The moving plate of a nozzle slide on a refuelling robot. An air cylinder pushes it along a rail, and the nozzle hangs below it on a swing plate that breaks free if a car drives off.

Datum: the cylinder rod's axis (x) and the rod's shoulder (z, forward).
- Above: two rail carriages centred at x −24, z 26 and 76, each with four M3 threads on a 20 mm square.
- Above: the rod's lug, 20 mm wide, from z 2.5 to 30.5, with two M4 threads at x 0, z 8.5 and 24.5.
- Below: the swing plate lies flat against the underside and must be able to turn. Its M6 pivot screw is at x −24, z 16. A 3 mm shear pin, 12 mm long and half in each plate, is at x −24, z 91.
- Load: 161 N from the rod; 390 N on the pin as it shears.
- Outdoors, petrol splash; 100 a year.

The swing plate has to turn against the underside, so no screw head may stand proud there. That sets the thickness: 10 mm of 6061 sinks the M3 heads by 3.2 mm and the M4 heads by 4.5 mm and still leaves metal under them. The same 10 mm gives the M6 pivot screw a full thread.

The shear pin's hole is blind, 7 mm deep for 6 mm of pin, and 0.03 mm over size so that the pin drops in by hand after a break. It lies 75 mm from the pivot, which keeps the pin's load low for a given pull on the nozzle.

The plate is 102 mm long to cover both carriages. It is 49.5 mm wide at the lug and narrows to 31.5 mm ahead of it, where only the carriages need support. It is milled from flat bar.

The model, in CadQuery:

```python
"""Slide plate. The brief's z 0, the rod's shoulder, lies at z 339 here; x is the brief's. y points up, and the underside lies at y -123."""

import cadquery as cq

PIN_PLAY = 0.03
CLEAR = {3: 3.4, 4: 4.5, 5: 5.5, 6: 6.6, 8: 9, 10: 11}
COUNTERBORE = {3: 6, 4: 8, 5: 10, 6: 11}

CHEEK_END = 75
DECK_TOP = -92
DECK_T = 8
RAM_STROKE = 250
RAM_SHOULDER = 14
RAIL_X = -24
RAIL_H = 13
CARRIAGE_PITCH = 50
SLIDE_T = 10
SLIDE_L = 102
SLIDE_FAR = -39.5
SLIDE_NEAR = 10
LUG_FOOT = 28
ROD_FLANGE_T = 2.5
SHEAR_PIN_D = 3
SHEAR_PIN_L = 12
SHEAR_ARM = 75
DECK_LOW = DECK_TOP - DECK_T
SLIDE_TOP = DECK_LOW - RAIL_H
SLIDE_Z = CHEEK_END + RAM_SHOULDER + RAM_STROKE  # the rod's shoulder, run out
LUG_Z = SLIDE_Z + ROD_FLANGE_T
SLIDE_MID, SLIDE_END, SLIDE_LOW = SLIDE_Z + SLIDE_L / 2, SLIDE_Z + SLIDE_L, SLIDE_TOP - SLIDE_T
CARRIAGES = (SLIDE_MID - CARRIAGE_PITCH / 2, SLIDE_MID + CARRIAGE_PITCH / 2)
PIVOT_AT = (RAIL_X, SLIDE_Z + 16)  # x, z
SHEAR_AT = (RAIL_X, SLIDE_LOW, PIVOT_AT[1] + SHEAR_ARM)

CARRIAGE_SCREWS = [(RAIL_X + x, middle + z) for middle in CARRIAGES for x in (-10, 10) for z in (-10, 10)]
LUG_SCREWS = [(0, LUG_Z + 6), (0, LUG_Z + LUG_FOOT - 6)]
PIVOT_M = 6


def shear_seat():
    """The pin lies loose in its two plates, half in each."""
    r, depth = (SHEAR_PIN_D + PIN_PLAY) / 2, SHEAR_PIN_L / 2 + 1
    return (
        cq.Workplane("XY", origin=SHEAR_AT)
        .polyline([(0, -0.5), (r, -0.5), (r, depth), (0, depth + 0.6 * r)])
        .close()
        .revolve(360, (0, 0, 0), (0, 1, 0))
    )


def make_slide_plate():
    # z, x and rounding of each corner
    corners = [
        (SLIDE_Z, SLIDE_FAR, 2),
        (SLIDE_END, SLIDE_FAR, 2),
        (SLIDE_END, RAIL_X + 16, 4),
        (LUG_Z + LUG_FOOT + 20, RAIL_X + 16, 12),
        (LUG_Z + LUG_FOOT, SLIDE_NEAR, 6),
        (SLIDE_Z, SLIDE_NEAR, 4),
    ]
    plate = (
        cq.Workplane("ZX", origin=(0, SLIDE_LOW, 0))
        .polyline([(z, x) for z, x, _ in corners])
        .close()
        .extrude(SLIDE_T)
    )
    for z, x, radius in corners:
        corner = cq.selectors.NearestToPointSelector((x, SLIDE_LOW + SLIDE_T / 2, z))
        plate = plate.edges("|Y").edges(corner).fillet(radius)

    # screw holes from the underside, the thread at its major diameter
    plate = (
        plate.copyWorkplane(cq.Workplane("XZ", origin=(0, SLIDE_LOW, 0)))
        .pushPoints(CARRIAGE_SCREWS)
        .cboreHole(CLEAR[3], COUNTERBORE[3], 3.2)
        .pushPoints(LUG_SCREWS)
        .cboreHole(CLEAR[4], COUNTERBORE[4], 4.5)
        .pushPoints([PIVOT_AT])
        .hole(PIVOT_M)
    )
    return plate.cut(shear_seat())


result = make_slide_plate()
```
